This part closes the front of a 0.5 kW servo motor and carries it on the machine. Measure from the mounting face, rearward positive.
- Machine: 95 H7 bore, 6 mm deep, and 13 mm deep within 50 mm across; four M8 screws on a 115 mm circle at 45°, driven from behind over 16 mm washers.
- Shaft seal 15 x 38 x 7; its track runs from -11.5 to -2.5.
- Bearing 17 x 40 x 12, rear face at 13, clamped by a plate with four M3 screws on a 47 mm circle at 45°. A 24 mm circlip goes on from the front.
- Stator stack at 26: octagon 100 across flats, corner arcs 106.96 mm. On a 49.5 mm radius come four M5 bolts (22.5° and every 90°) and two 4 mm spring pins (67.5°, 247.5°).
- Winding: 90 mm across, reaching forward to 17.

The bearing brings 360 N radially and 200 N forward; torque peaks at 6 N m. The rotor's air gap is 0.5 mm. Coolant splashes the front. We need 20,000 a year.

The thin air gap decides the machining: the stack and the bearing must share one axis. I die-cast the bracket in A380, which suits 20,000 a year. The 39.99 mm bearing seat and the four lips, bored to 107 mm for the stack's corners, are then turned in one chucking.

The flange is 8 mm thick. Behind it the wall follows the stack's octagon, 2.5 mm thick at the joint, with a 19 mm flute behind each mounting hole for the washer. Four 3 mm ribs run from the bearing hub toward those holes, where the load leaves.

The hub ends 0.15 mm short of the bearing's rear face, so the plate clamps the ring and not the hub. A 4.5 mm web separates bearing and seal; its 33 mm bore lets the circlip through. The seal sits in a boss 43 mm across, with 2.5 mm of wall. Tie-bolt threads are 11 mm deep in corner bosses, cored to avoid thick lumps.

The part in build123d (millimetres):

```python
"""Front bracket."""

import math
from functools import cache
from build123d import *

FLANGE, FLANGE_T, FLANGE_CORNER_D, FLANGE_BLEND, FLANGE_EDGE = 105, 8, 134, 6, 1
MOUNT_PCD, MOUNT_HOLE, MOUNT_CSK = 115, 9, 10.8
PILOT_D, PILOT_H, PILOT_FIT = 95, 5, 0.02
BOSS_D, BOSS_H = 43, 11
SEAL_D = 38
SEAL_DEPTH = 7.5
BODY = 100
BODY_CORNER = 8
WALL = 2.5
CORNER_R, CORNER_BOSS, TIE_ANGLE, PIN_ANGLE = 49.5, 8.5, 22.5, 67.5
EAR_D, EAR_BLEND, FLUTE_D = 11, 3, 19  # a flute behind each mounting hole clears an M8 washer, ISO 7089
REGISTER_D = 107
REGISTER_H = 3
REGISTER_W = 6
REGISTER_RELIEF = 0.7
FRONT_L = 26
TIE_D = 5
TIE_THREAD = 11
CORNER_CORE = 3.7
CORNER_CORE_L = 17
PIN_D = 4
PIN_DEPTH = 8.5
PIN_CSK = 4.8
PIN_CORE = 3.2
STOCK, LEAD_IN = 0.5, 0.5
DRAFT_OUT, DRAFT_PIN, DRAFT_IN, DRAFT_CORE = 0.8, 1.1, 1.5, 3
TAP_DRILL = {2: 1.6, 2.5: 2.05, 3: 2.5, 4: 3.3, 5: 4.2}
PITCH = {2: 0.4, 2.5: 0.45, 3: 0.5, 4: 0.7, 5: 0.8}
FRONT_BEARING = (17, 40, 12)
SEAT_FIT = 0.01
FRONT_BEARING_Z, FRONT_HUB_D, FRONT_WEB_BORE = 1, 48, 33
RETAINER_NIP = 0.15
RETAINER_SCREW_R, RETAINER_BOSS_D, RETAINER_THREAD = 23.5, 7, 9
FRONT_FLOOR, FRONT_DISH_D, FRONT_DISH_FLOOR, RIBS, RIB_T, RIB_TOP = 4, 84, -1, 4, 3, 11
RELIEF_DEPTH = 0.25
HANG = (Align.CENTER, Align.CENTER, Align.MAX)


def tan(angle):
    return math.tan(math.radians(angle))


def polar(radius, angle):
    return radius * math.cos(math.radians(angle)), radius * math.sin(math.radians(angle))


def circle_of(radius, count, start=0):
    return [polar(radius, start + 360 * k / count) for k in range(count)]


def at_height(points, z):
    return [(x, y, z) for x, y in points]


def facing_front(z):
    return Plane((0, 0, z), x_dir=(1, 0, 0), z_dir=(0, 0, -1))


def outline(corners):
    """A face through (x, y) or (x, y, corner radius)."""
    face = Face(Wire.make_polygon([c[:2] for c in corners]))
    for x, y, radius in (c for c in corners if len(c) > 2):
        face = face.fillet_2d(radius, [face.vertices().sort_by_distance((x, y, 0))[0]])
    return face if face.normal_at().Z > 0 else -face


def section(profile):
    """A half section through (diameter, z) or (diameter, z, corner radius), to revolve about z."""
    return Plane.XZ * outline([(d / 2, *rest) for d, *rest in profile])


def drill_depth(size, thread):
    return thread + 3 * PITCH[size]


def blind_hole(d, depth, core=None, core_depth=None):
    """A drilled hole along -z; with a core, d is the thread or reamed size and the drill runs on beyond it."""
    core, core_depth = core or d, core_depth or depth
    steps = [(d, -depth), (core, -depth)] if core != d else []
    return Solid.revolve(section([(0, 0), (d, 0), *steps, (core, -core_depth), (0, -core_depth - core / 2 / tan(59))]), 360, Axis.Z)


def tapped_hole(size, thread):
    return blind_hole(size, thread, TAP_DRILL[size], drill_depth(size, thread))


def cored(d, z0, z1, draft=DRAFT_CORE):
    """A core pin that is d across at z0 and tapers toward z1."""
    return Solid.revolve(section([(0, z0), (d, z0), (d - 2 * abs(z1 - z0) * tan(draft), z1), (0, z1)]), 360, Axis.Z)


def pin_lead_in():
    return cored(PIN_CSK, 0, -1, 30)


@cache
def bracket_outline(grow=0, fluted=False):
    """The outside of the bracket at its joint face: the stack's octagon with an ear round each tie bolt."""
    with BuildSketch() as wall:
        RegularPolygon(BODY / 2 + grow, 8, major_radius=False, rotation=TIE_ANGLE)
        with Locations(TIE_POINTS):
            Circle(EAR_D / 2 + grow)
        if fluted:
            with Locations(MOUNT_POINTS):
                Circle(FLUTE_D / 2 - grow, mode=Mode.SUBTRACT)
        corners = [wall.vertices().sort_by_distance((*p, 0))[0] for p in PIN_HOLES]
        fillet([v for v in wall.vertices() if v not in corners], EAR_BLEND)
        fillet([wall.vertices().sort_by_distance(v)[0] for v in corners], BODY_CORNER + grow)
    return wall.face()


@cache
def bracket_room(fluted=False):
    """The inside of the bracket at its joint face: an even wall with a boss in each corner."""
    with BuildSketch() as room:
        RegularPolygon(BODY / 2 - WALL, 8, major_radius=False, rotation=TIE_ANGLE)
        with Locations(TIE_POINTS + PIN_HOLES):
            Circle(CORNER_BOSS / 2, mode=Mode.SUBTRACT)
        if fluted:
            with Locations(MOUNT_POINTS):
                Circle(FLUTE_D / 2 + WALL, mode=Mode.SUBTRACT)
        fillet(room.vertices(), 3)
    return room.face()


@cache
def register_lips():
    """The lips on a bracket's ears as cast, from a joint face on z = 0."""
    with BuildPart() as lips:
        with BuildSketch(Plane.XY.offset(STOCK)):
            with PolarLocations(REGISTER_D / 2, 4, TIE_ANGLE):
                Rectangle(REGISTER_W, REGISTER_W)
            add(bracket_outline(), mode=Mode.INTERSECT)
            Circle(REGISTER_D / 2 - STOCK, mode=Mode.SUBTRACT)
        extrude(amount=REGISTER_H - STOCK, dir=(0, 0, 1), taper=DRAFT_CORE)
    return lips.part


REGISTER = [(REGISTER_D + 2 * LEAD_IN, REGISTER_H), (REGISTER_D, REGISTER_H - LEAD_IN), (REGISTER_D, 0)]
REGISTER_GROOVE_D = REGISTER_D + 2 * RELIEF_DEPTH


def register_cut():
    """What is turned off a joint face on z = 0 and out of its lips, with a relief for the edge of the first sheet."""
    relief = [(REGISTER_D, REGISTER_RELIEF), (REGISTER_GROOVE_D, REGISTER_RELIEF), (REGISTER_GROOVE_D, 0)]
    return Solid.revolve(section([(0, REGISTER_H), *REGISTER[:-1], *relief, (0, 0)]), 360, Axis.Z)


TIE_POINTS = circle_of(CORNER_R, 4, TIE_ANGLE)
PIN_HOLES = circle_of(CORNER_R, 4, PIN_ANGLE)
PIN_POINTS = PIN_HOLES[::2]
RETAINER_POINTS = circle_of(RETAINER_SCREW_R, RIBS, 45)
MOUNT_POINTS = circle_of(MOUNT_PCD / 2, 4, 45)
FRONT_SEAT_END = FRONT_BEARING_Z + FRONT_BEARING[2]
FRONT_HUB_END, FRONT_HUB_FACE_D = FRONT_SEAT_END - RETAINER_NIP, 2 * RETAINER_SCREW_R + RETAINER_BOSS_D + 3
SEAL_FLOOR = SEAL_DEPTH - BOSS_H
FRONT_FACE = [(BOSS_D - 2 * LEAD_IN, -BOSS_H), (BOSS_D, LEAD_IN - BOSS_H), (BOSS_D, -PILOT_H), (PILOT_D - PILOT_FIT - 2 * FLANGE_EDGE, -PILOT_H),
              (PILOT_D - PILOT_FIT, FLANGE_EDGE - PILOT_H), (PILOT_D - PILOT_FIT, 0), (FLANGE_CORNER_D + 2, 0)]
SEAL_SEAT = [(SEAL_D + 0.6, -BOSS_H), (SEAL_D, 0.8 - BOSS_H), (SEAL_D, SEAL_FLOOR), (FRONT_WEB_BORE, SEAL_FLOOR)]
FRONT_SEAT = [(FRONT_BEARING[1] + 2 * LEAD_IN, FRONT_HUB_END), (FRONT_BEARING[1] - SEAT_FIT, FRONT_HUB_END - LEAD_IN),
              (FRONT_BEARING[1] - SEAT_FIT, FRONT_BEARING_Z), (FRONT_WEB_BORE, FRONT_BEARING_Z), (FRONT_WEB_BORE, SEAL_FLOOR)]


@cache
def front_casting():
    with BuildPart() as casting:
        # Flange, parted just behind its chamfered front edge
        with BuildSketch(Plane.XY.offset(FLANGE_EDGE)) as flange:
            Rectangle(FLANGE, FLANGE)
            Circle(FLANGE_CORNER_D / 2, mode=Mode.INTERSECT)
            fillet(flange.vertices(), FLANGE_BLEND)
        extrude(amount=FLANGE_T - FLANGE_EDGE, taper=2)
        extrude(facing_front(FLANGE_EDGE) * flange.sketch_local.face(), amount=FLANGE_EDGE + STOCK, taper=45)
        # Octagonal wall, as wide as the stack where it meets it
        wall_h = FRONT_L + STOCK - FLANGE_T
        extrude(Pos(0, 0, FLANGE_T) * bracket_outline(wall_h * tan(DRAFT_OUT), fluted=True), amount=wall_h, taper=DRAFT_OUT)
        fillet(casting.faces().filter_by(Plane.XY).filter_by_position(Axis.Z, FLANGE_T, FLANGE_T)[0].inner_wires()[0].edges(), 0.6)
        add(Pos(0, 0, FRONT_L) * register_lips())
        # Pilot and seal boss
        revolve(section([(0, 0), (PILOT_D + 3 * STOCK, 0), (PILOT_D + 2 * STOCK, -PILOT_H - STOCK), (BOSS_D + 3 * STOCK, -PILOT_H - STOCK, 0.8),
                         (BOSS_D + 2 * STOCK, -BOSS_H - STOCK), (0, -BOSS_H - STOCK)]), Axis.Z)
        # Room for the coil ends, dished behind the pilot
        with BuildPart(mode=Mode.SUBTRACT) as room:
            extrude(facing_front(FRONT_L + STOCK) * bracket_room(fluted=True), amount=FRONT_L + STOCK - FRONT_FLOOR, taper=DRAFT_IN)
            fillet(room.faces().sort_by(Axis.Z)[0].edges(), 1)
            revolve(section([(0, FRONT_FLOOR), (FRONT_DISH_D, FRONT_FLOOR), (FRONT_DISH_D - 4, FRONT_DISH_FLOOR, 2), (0, FRONT_DISH_FLOOR)]), Axis.Z)
        # Bearing hub, with a screw boss and a rib toward each mounting hole
        with BuildPart() as hub:
            with BuildSketch(Plane.XY.offset(FRONT_DISH_FLOOR)) as bosses:
                Circle(FRONT_HUB_D / 2 + STOCK)
                with PolarLocations(RETAINER_SCREW_R, RIBS, 45):
                    Circle(RETAINER_BOSS_D / 2 + STOCK)
                fillet(bosses.vertices(), 2)
            extrude(amount=FRONT_HUB_END + STOCK - FRONT_DISH_FLOOR, taper=2)
            with BuildSketch(Plane.XY.offset(FRONT_DISH_FLOOR)):
                with PolarLocations((FRONT_HUB_D + BODY) / 4 - 1, RIBS, 45):
                    Rectangle((BODY - FRONT_HUB_D) / 2, RIB_T)
            extrude(amount=RIB_TOP - FRONT_DISH_FLOOR, taper=2.5)
            fillet(hub.edges(Select.NEW).filter_by_position(Axis.Z, 0, RIB_TOP), 1)
            with Locations((0, 0, FRONT_DISH_FLOOR)):
                Cylinder(BODY / 2 + 1, 2, align=HANG)
            fillet(hub.faces().filter_by(Plane.XY).sort_by(Axis.Z)[1].inner_wires()[0].edges(), 0.8)
            Cylinder((MOUNT_PCD - FLUTE_D - WALL) / 2, 2 * FRONT_L, mode=Mode.INTERSECT)
        # Cored bores, and pins that take the lumps out of the corner bosses
        seal, web, seat = SEAL_D - 2 * STOCK, FRONT_WEB_BORE - 2 * STOCK, FRONT_BEARING[1] - 2 * STOCK
        revolve(section([(0, -BOSS_H - STOCK), (seal + 0.4, -BOSS_H - STOCK), (seal - 0.5, SEAL_FLOOR - STOCK, 0.8), (web - 0.5, SEAL_FLOOR - STOCK),
                         (web + 0.3, FRONT_BEARING_Z + STOCK), (seat - 0.7, FRONT_BEARING_Z + STOCK, 0.8), (seat + 0.5, FRONT_HUB_END + STOCK), (0, FRONT_HUB_END + STOCK)]),
                Axis.Z, mode=Mode.SUBTRACT)
        with Locations(MOUNT_POINTS):
            add(cored(MOUNT_HOLE - STOCK, FLANGE_T, -STOCK), mode=Mode.SUBTRACT)
        for points, core in ((TIE_POINTS + PIN_HOLES[1::2], CORNER_CORE), (PIN_POINTS, PIN_CORE)):
            with Locations(points):
                add(cored(core, FRONT_L + STOCK, FRONT_L - CORNER_CORE_L, DRAFT_PIN), mode=Mode.SUBTRACT)
    return casting.part


with BuildPart() as bracket:
    add(front_casting())
    # Front: boss, pilot, flange face and seal seat
    revolve(section([*SEAL_SEAT[::-1], *FRONT_FACE, (FRONT_FACE[-1][0], -BOSS_H - 2), (0, -BOSS_H - 2), (0, SEAL_FLOOR)]), Axis.Z, mode=Mode.SUBTRACT)
    # Rear: joint face, register and bearing seat
    add(Pos(0, 0, FRONT_L) * register_cut(), mode=Mode.SUBTRACT)
    revolve(section([(0, FRONT_HUB_END + 1), (FRONT_HUB_FACE_D, FRONT_HUB_END + 1), (FRONT_HUB_FACE_D, FRONT_HUB_END), *FRONT_SEAT, (0, SEAL_FLOOR)]),
            Axis.Z, mode=Mode.SUBTRACT)
    with Locations(at_height(RETAINER_POINTS, FRONT_HUB_END)):
        add(tapped_hole(3, RETAINER_THREAD), mode=Mode.SUBTRACT)
    with Locations(facing_front(0)):
        with Locations(MOUNT_POINTS):
            CounterSinkHole(MOUNT_HOLE / 2, MOUNT_CSK / 2, FLANGE_T + 1, 90)
    with Locations(at_height(TIE_POINTS, FRONT_L)):
        add(tapped_hole(TIE_D, TIE_THREAD), mode=Mode.SUBTRACT)
    with Locations(at_height(PIN_POINTS, FRONT_L)):
        Hole(PIN_D / 2, PIN_DEPTH)
        add(pin_lead_in(), mode=Mode.SUBTRACT)

result = bracket.part
```
